Beside the blade of a robotic mower, the deck ends well above the grass. A skirt on the left closes that side against feet and thrown stones, yet leaves the cut grass room.

Datum: the blade's axis in the plane of the deck's lower edge; x outward, y forward, z up.
- The deck's outline runs at x = 221 from y = 86 back to -80, then slants to (196, -106). Its three corners there have radii of 14, 8 and 4 mm, from front to rear.
- It offers three bosses for 4.2 mm thread-forming screws, at (206, 68), (208, -5) and (200, -84).
- The ground lies 52 mm below the deck's edge at y = 86, and 60 mm at y = -106.
- The skirt's hem must pass 35 to 50 mm above the ground.
- The blade's guard reaches x = 133 and moves up and down: stay outside x = 135.
- A wheel turns behind y = -117.
- Knocks from stones and edging, sun, wet grass.
- Needed: 3,000 a year.

This is a thin wall that follows the deck and must survive knocks outdoors, so I mould it in ASA.

In plan it repeats the deck's corner radii and the slant at the rear, so the two edges run on into each other. The wall is about 3 mm thick and goes round the front, outside and rear. The side toward the blade is open.

The hem slopes: it hangs 8 mm below the deck's edge in front and 20 mm at the rear. As the deck itself leans forward, that puts the hem 44 mm above the ground in front and 40 mm behind.

A 3 mm flange on top takes the three screws in 4.6 mm holes. Inboard of the screws it has a large opening, so that less grass is caught on it. A ledge remains, about 31 mm wide on the outside and 12 mm in front and behind, and some grass will settle there. The inside corner under the flange is rounded by 1.5 mm, where a knock on the hem bends the wall most.

The model, in FreeCAD:

```python
"""Skirt left. x points outward and z up, but y points backward: the brief's datum lies at (0, -190, 64)."""

import math
import FreeCAD as App
import Part
from FreeCAD import Vector

WALL = 3
DRAFT = 0.6  # degrees, on the opening in the flange
COVE = WALL / 2
CLEAR = 4.6
SEAM_Z = 64
SKIRT = [(140, -275.7, 1), (220.7, -275.7, 14), (220.7, -110, 8), (196, -84.3, 4), (140, -84.3, 1)]
SKIRT_FRONT_Z, SKIRT_REAR_Z = 56, 44
SKIRT_SCREWS = [(206, -258), (208, -185), (200, -106)]


def tan(angle):
    return math.tan(math.radians(angle))


def oblong(x, y, width, length, radius):
    return [(x + a * width / 2, y + b * length / 2, radius) for a, b in ((-1, -1), (1, -1), (1, 1), (-1, 1))]


def turns(corners):
    """Each corner of an outline with its radius, and the directions into and out of it."""
    points = [Vector(x, y, 0) for x, y, _ in corners]
    return [(p, c[2], (p - points[k - 1]).normalize(), (points[(k + 1) % len(points)] - p).normalize()) for k, (p, c) in enumerate(zip(points, corners))]


def inset(corners, by):
    """The outline (anticlockwise) moved inward."""
    moved = []
    for point, radius, into, out in turns(corners):
        point = point + Vector(-into.y - out.y, into.x + out.x, 0) * (by / (1 + into.dot(out)))
        moved.append((point.x, point.y, radius - by))
    return moved


def eased(corners, least):
    """The outline with no corner tighter than this radius."""
    return [(x, y, max(radius, least)) for x, y, radius in corners]


def outline(corners, z=0):
    """A closed wire of straights and corner arcs."""
    bends, up = [], Vector(0, 0, z)
    for point, radius, into, out in turns(corners):
        half = into.getAngle(out) / 2
        reach, inward = radius * math.tan(half), (out - into).normalize()
        middle = point + up + inward * (radius / math.cos(half) - radius)
        bends.append((point + up - into * reach, middle, point + up + out * reach))
    edges = []
    for bend, following in zip(bends, bends[1:] + bends[:1]):
        edges.append(Part.Arc(*bend).toShape())
        edges.append(Part.LineSegment(bend[2], following[0]).toShape())
    return Part.Wire(edges)


def drafted(corners, *steps):
    """An outline extruded with draft: (z, inset), ..."""
    return Part.makeLoft([outline(inset(corners, by), z) for z, by in steps], True, True)


def rounded(solid, radius):
    """The solid with the edges of its top rounded."""
    top = solid.BoundBox.ZMax
    edges = [e for e in solid.Edges if all(abs(v.Z - top) < 0.01 for v in e.Vertexes)]
    return solid.makeFillet(radius, edges)


def bores(spots, start, end, diameter):
    return [Part.makeCylinder(diameter / 2, end - start, Vector(x, y, start)) for x, y in spots]


def skirt_hollow(depth):
    return drafted(eased([(120, *SKIRT[0][1:]), *SKIRT[1:4], (120, *SKIRT[4][1:])], 2 * depth), (SKIRT_REAR_Z - 5, depth), (SEAM_Z - depth, depth + 0.5))


def make_skirt_left():
    front, rear = SKIRT[0][1] - 1, SKIRT[-1][1] + 1
    skirt = drafted(SKIRT, (SKIRT_REAR_Z - 1, 0.5), (SEAM_Z, 0))
    skirt = skirt.cut(rounded(skirt_hollow(WALL), COVE))

    # room for the grass
    root, tip = SEAM_Z + 1, SEAM_Z - WALL - 1
    opening = oblong(150, (front + rear) / 2, 80, rear - front - 26, 24)
    skirt = skirt.cut(drafted(opening, (tip, (root - tip) * tan(DRAFT)), (root, 0)))

    slope = [(front, 30), (rear, 30), (rear, SKIRT_REAR_Z), (front, SKIRT_FRONT_Z), (front, 30)]
    below = Part.Face(Part.makePolygon([Vector(100, y, z) for y, z in slope]))
    skirt = skirt.cut(below.extrude(Vector(140, 0, 0)))

    for bore in bores(SKIRT_SCREWS, SEAM_Z - WALL - 1, SEAM_Z + 1, CLEAR):
        skirt = skirt.cut(bore)
    return skirt.removeSplitter()


result = make_skirt_left()
Part.show(result)
```
